Nearly everything inside a small underwater vehicle rides on this part, which hangs from the tail when the hull tube is drawn off forward. Its underside lies 22 mm below the hull's axis. Distances run forward from its aft end. Three round PVC formers hold it at 0–6, 147–153 and 499–505 mm. Two brass rails of 7.9 mm join the outer formers, 32 mm below the axis. Two aluminium stays, 43.5 mm above the axis, run from the aft former to the middle one, and are screwed through it to a ballast tank, which is fast to the tray at 140 and 443.5 mm. The hull's bore is 102 mm, but a ring at 508–567 mm narrows it to 84 mm, and the nose closes to 29 mm radius at 750 mm. A compass sits at 725 mm, far from the motor; a 140 × 45 mm battery is held by M3 screws at 592 and 672 mm, 29 mm either side. M3 screws or posts also hold a control board (at 451 and 555 mm), a pump (87 and 125), a valve (43 and 57) and a motor controller (20 and 68). Fourteen M3 posts for keel weights stand underneath on the centre line, from 84 to 484 mm; eleven of them carry weights, 2.65 kg in all. A 9 mm hose drops past the aft end, 21 mm to port. Cables need tying along both sides. Dry; five a year.

One flat sheet holds all the equipment. I rout it from 6 mm PVC, which cements to the formers and takes M3 threads directly, twelve turns deep, so the equipment needs no nuts underneath.

The sheet is too limp to hang from the tail by itself. The keel weights, 26 N at a mean of 315 mm from the aft former, would bend a plain strip of 66 × 6 mm down by 26 × 315³ / (3 × 3000 × 1188) = 76 mm. The rails below it, and the stays and tank above, take the bending, so they must be in place before the weights go on.

The outline follows the room. The 84 mm ring leaves 71.6 mm at the tray's underside, so the tray is 66 mm wide. In its last 50 mm it tapers to 28 mm to enter the nose, and it ends at 741 mm, just ahead of the compass.

Between 185 and 421 mm the full bore leaves 92 mm, so the tray widens to 86 mm there. These ledges carry the cables, with three tie holes of 3.4 mm on each side.

A notch 25 mm long at the aft port corner, from 14 mm off the centre line outward, lets the hose down past the edge. All corners except the two on the aft edge are rounded to 3.5 mm.

CAD program (build123d, mm):

```python
"""Tray.

Stations (_S, and the first figure of each screw's or tie's place) run aft from the tip of the nose; the tray's aft end is at station 777.
In the solid, y is to port and z is 0 at the underside.
"""

import math
from build123d import *

NOSE_L = 230
BAND_L = 4
TUBE_L = 578
TUBE_S = NOSE_L + BAND_L
SPIGOT_L = 35
AFT_RING_S = TUBE_S + TUBE_L - SPIGOT_L
INLET_ANGLE, INLET_R = 135, 30
FORMER_T = 6
TRAY_S = 36
TRAY_T = FORMER_T
TRAY_W = 66
TRAY_L = AFT_RING_S - TRAY_S
TRAY_TIP_W, TRAY_TAPER_L, TRAY_NOTCH = 28, 50, (14, 25)
WING_S, WING_L, WING_Y = 356, 236, 43  # ledges for the cables, beside the tank
TIE_STATIONS = (384, 474, 564)
TIE_Y = 35.6
WEIGHT_PLACES = [*range(293, 602, 28), 665, 693]
CLAMP_SCREWS = [(s, y) for s in (105, 185) for y in (-29, 29)]
COMPASS_S, COMPASS_HOLES = 52, [(0, -9.5), (0, 9.5)]
BOARD_S = 274
BOARD_HOLES = [(x, y) for x in (-52, 52) for y in (-26, 26)]
ESC_S = 733
ESC_Y = -19
ESC_HOLES = [(-24, 0), (24, 0)]
WATER_Y = INLET_R * math.sin(math.radians(INLET_ANGLE))
TANK_SCREWS, CAP_SCREWS = [(637, -10), (637, 2)], [(333.5, -12), (333.5, 12)]
PUMP_S = 671
PUMP_HOLES = [(-19, -28), (19, -28)]
VALVE_S = 727
VALVE_HOLES = [(-7, -17), (7, -17)]
TRAY_TAPS = [
    *CLAMP_SCREWS, *TANK_SCREWS, *CAP_SCREWS, *[(s, 0) for s in WEIGHT_PLACES],
    *[(s - x, y0 + y) for s, y0, holes in (
        (COMPASS_S, 0, COMPASS_HOLES), (BOARD_S, 0, BOARD_HOLES), (PUMP_S, WATER_Y, PUMP_HOLES), (VALVE_S, WATER_Y, VALVE_HOLES), (ESC_S, ESC_Y, ESC_HOLES),
    ) for x, y in holes],
]
TRAY_ROUND, TIE_HOLE = 3.5, 3.4
TIE_HOLES = [(s, side * (TIE_Y - 1.1)) for s in TIE_STATIONS for side in (-1, 1)]

# x is 0 at the tip and runs forward
tip, half, (notch_y, notch_l) = TRAY_TIP_W / 2, TRAY_W / 2, TRAY_NOTCH
with BuildPart() as tray:
    with BuildSketch() as outline:
        Polygon((0, -tip), (0, tip), (-TRAY_TAPER_L, half), (notch_l - TRAY_L, half), (notch_l - TRAY_L, notch_y), (-TRAY_L, notch_y),
                (-TRAY_L, -half), (-TRAY_TAPER_L, -half), align=None)  # the notch passes the inlet hose
        with Locations((TRAY_S - WING_S, 0)):
            Rectangle(WING_L, 2 * WING_Y, align=(Align.MAX, Align.CENTER))
        fillet(outline.vertices().filter_by(lambda v: v.X > 1 - TRAY_L), TRAY_ROUND)
        with Locations(*[(TRAY_S - s, y) for s, y in TRAY_TAPS]):
            Circle(1.5, mode=Mode.SUBTRACT)
        with Locations(*[(TRAY_S - s, y) for s, y in TIE_HOLES]):
            Circle(TIE_HOLE / 2, mode=Mode.SUBTRACT)
    extrude(amount=TRAY_T)

result = tray.part
```
